- 480 a year, four to each palletizing robot.
- Job: gives a removable floor bracket something to screw to on the robot's welded base, whose rails are steel tube with walls of only 3 mm.
- Rail: flat vertical face, 130 mm high from the floor. The base's corner is at least 45 mm to the side of the bracket's centre line.
- Bracket: 75 mm wide, 64 mm high, 5 mm thick. Four M10 × 20 screws at 24 mm each side of its centre line, 22 and 48 mm above the floor.
- Load for each bracket: 800 N upward and 300 N sideways, at a floor anchor 46 mm in front of the pad's face.
- Indoors, dry, swept floor.

Three millimetres of tube wall hold barely two turns of an M10 thread, so the threads need their own block. I use S235 flat bar, 70 × 20, sawn to 85 mm and welded to the rail with the 85 lying level.

The screws pass 5 mm of bracket and reach 15 mm into the pad, one and a half diameters. At 20 mm thick, the pad keeps their tips 5 mm off the rail, and the holes can be tapped right through before welding.

The width of 85 leaves 5 mm beside the bracket on each side and stays inside the 45 mm to the base's corner. The height of 70 covers the bracket's 64. The upward load tips the bracket with 800 × 0.046 = 37 N m, which is small for four M10 screws. Tumbling takes the saw's burrs off before the pad is welded and coated.

The part in build123d (millimetres):

```python
"""Anchor pad."""

from functools import cache
from build123d import *

PAD_W, PAD_T, PAD_H = 85, 20, 70
BRACKET_HOLES = [(x, z) for x in (-24, 24) for z in (22, 48)]
DOWN = (Align.CENTER, Align.CENTER, Align.MAX)


def on(plane, points):
    """Places on a face whose normal points out of the metal."""
    return [plane.location * Pos(*p) for p in points]


def front(y):
    """A face that looks toward -y; its points are (x, z)."""
    return Plane.XZ.offset(-y)


def drill(places, d, depth):
    with Locations(*places):
        Cylinder(d / 2, depth, align=DOWN, mode=Mode.SUBTRACT)


def block(x, y, z, mode=Mode.ADD):
    """A box between two values on each axis."""
    with Locations((sum(x) / 2, sum(y) / 2, sum(z) / 2)):
        Box(abs(x[1] - x[0]), abs(y[1] - y[0]), abs(z[1] - z[0]), mode=mode)


@cache
def make_anchor_pad():
    with BuildPart() as pad:
        block((-PAD_W / 2, PAD_W / 2), (-PAD_T, 0), (0, PAD_H))
        drill(on(front(-PAD_T), BRACKET_HOLES), 10, PAD_T)
    return pad.part


result = make_anchor_pad()
```
